- Accessory mount on the side of a hand-held camera control.
- Datum: centre of the face that lies on the handle; x across, y along, z outward.
- Clamps: STANAG 4694 dovetail, 21.2 wide, 45° flanks, 19 wide where the flanks are 2.74 apart. A clamp's safety key, about 5 wide, enters from +x at y 0.
- Accessory screws: 1/4-20 at the centre, M4 at y ±10. M4 accessories have a locating tongue 5.5 wide that comes in from the ends.
- Handle: a pocket 1 deep, 18 wide and 26.4 long, its ends tapering at 36° to 6.5 wide. M3 screws come from inside at x 3, y ±5.5 and reach 4 past the pocket's floor. Two 3 mm dowels stand at x −4.5, y ±5.5, 3 deep in this piece.
- Load: 150 N along y.
- Two per handle, 6,000 a year. Outdoors.

The dovetail is one constant section, so the piece is sawn from a 6061-T6 profile, then milled and tapped from both sides and anodised. It is 26 mm long and 7 mm thick, and its ends are cut at 36° to follow the pocket.

The foot is 17.6 mm wide and 1 mm high and drops into the pocket with 0.2 mm of play. Above it the section narrows, then flares at 45° to 21.2 mm.

The outer face must stay free for clamps, so the M3 holes are blind: 5.8 mm deep, with 1.2 mm left above them. The dowel holes are reamed 0.01 mm under size and hold the pins by a press fit. The dowels carry the 150 N at 11 MPa in shear, while the screws hold the rail down against tilting.

Open seats 0.8 mm deep at the M4 threads take the tongues. A notch 5.2 mm wide and 2 mm deep takes the safety key.

CAD program (OpenSCAD, mm):

```openscad
// Rail.

$fn = 96;
eps = 0.01;

DOWEL_GRIP = 0.01;
RAIL_L = 26;
RAIL_W = 21.2;
RAIL_T = 7;
RAIL_SINK = 1;
RAIL_BEVEL = 2.5;
RAIL_LAND = 0.55;
RAIL_FOOT_W = 17.6;
RAIL_END_W = 6.4;
RAIL_END_ANGLE = 36;
RAIL_M4_PITCH = 20;
RAIL_NOTCH_W = 5.6;
RAIL_NOTCH_DEPTH = 0.8;
QUARTER_INCH = 6.35;
RAIL_KEY_Y = 6.4;
RAIL_KEY_W = 5.2;
RAIL_KEY_DEPTH = 2;
RAIL_KEY_R = 1.5;

// M3, from inside the handle
RAIL_SCREWS = [[3, -5.5], [3, 5.5]];
RAIL_TAP = 4.8;
RAIL_DRILL = 5.8;

// dowels that take the twist
RAIL_PINS = [[-4.5, -5.5], [-4.5, 5.5]];
RAIL_PIN_D = 3;
RAIL_PIN_L = 6;
RAIL_PIN_PILOT = 2.8;

// The rail seen from its face, cut to that width.
module rail_outline(width) {
    x = width / 2;
    y = RAIL_L / 2;
    end = RAIL_END_W / 2;
    side = y - (x - end) * tan(RAIL_END_ANGLE);
    polygon([
        [x, side], [end, y], [-end, y], [-x, side],
        [-x, -side], [-end, -y], [end, -y], [x, -side]
    ]);
}

module rail_section() {
    w = RAIL_W / 2;
    foot = RAIL_FOOT_W / 2;
    land = RAIL_T - RAIL_BEVEL - RAIL_LAND;
    half = [
        [foot, 0],
        [foot, RAIL_SINK],
        [w - land + RAIL_SINK, RAIL_SINK],
        [w, land],
        [w, land + RAIL_LAND],
        [w - RAIL_BEVEL, RAIL_T]
    ];
    polygon(concat(half, [for (i = [len(half) - 1 : -1 : 0]) [-half[i][0], half[i][1]]]));
}

module blank() {
    intersection() {
        rotate([90, 0, 0])
            linear_extrude(2 * RAIL_L, center = true)
                rail_section();
        translate([0, 0, -eps])
            linear_extrude(RAIL_T + 2 * eps)
                rail_outline(RAIL_W + 2);
    }
}

// seats at the M4 threads, open to the ends
module seats() {
    for (side = [-1, 1])
        translate([0, side * (RAIL_M4_PITCH + RAIL_NOTCH_W) / 2, RAIL_T - RAIL_NOTCH_DEPTH])
            linear_extrude(RAIL_NOTCH_DEPTH + eps)
                hull()
                    for (y = [-1, 1] * RAIL_NOTCH_W / 2)
                        translate([0, y]) circle(d = RAIL_NOTCH_W);
}

// notch for a clamp's safety key
module key() {
    translate([RAIL_KEY_Y + RAIL_W / 2, 0, RAIL_T - RAIL_KEY_DEPTH])
        linear_extrude(RAIL_KEY_DEPTH + eps)
            offset(r = RAIL_KEY_R) offset(delta = -RAIL_KEY_R)
                square([RAIL_W, RAIL_KEY_W], center = true);
}

module through_hole(d) {
    translate([0, 0, -eps]) cylinder(d = d, h = RAIL_T + 2 * eps);
}

// Stepped blind hole, up from the underside; both depths count from there.
module cbore_hole(d, cbore_d, cbore_depth, depth) {
    translate([0, 0, -eps]) {
        cylinder(d = d, h = depth + eps);
        cylinder(d = cbore_d, h = cbore_depth + eps);
    }
}

module rail() {
    difference() {
        blank();
        seats();
        key();
        through_hole(QUARTER_INCH); // 1/4-20 UNC
        for (y = [-1, 1] * RAIL_M4_PITCH / 2)
            translate([0, y, 0]) through_hole(4); // M4
        for (p = RAIL_SCREWS)
            translate(p) cbore_hole(2.5, 3, RAIL_TAP, RAIL_DRILL); // M3
        for (p = RAIL_PINS)
            translate(p)
                cbore_hole(RAIL_PIN_PILOT, RAIL_PIN_D - DOWEL_GRIP, RAIL_PIN_L / 2 + 0.5, RAIL_PIN_L / 2 + 1.5);
    }
}

rail();
```
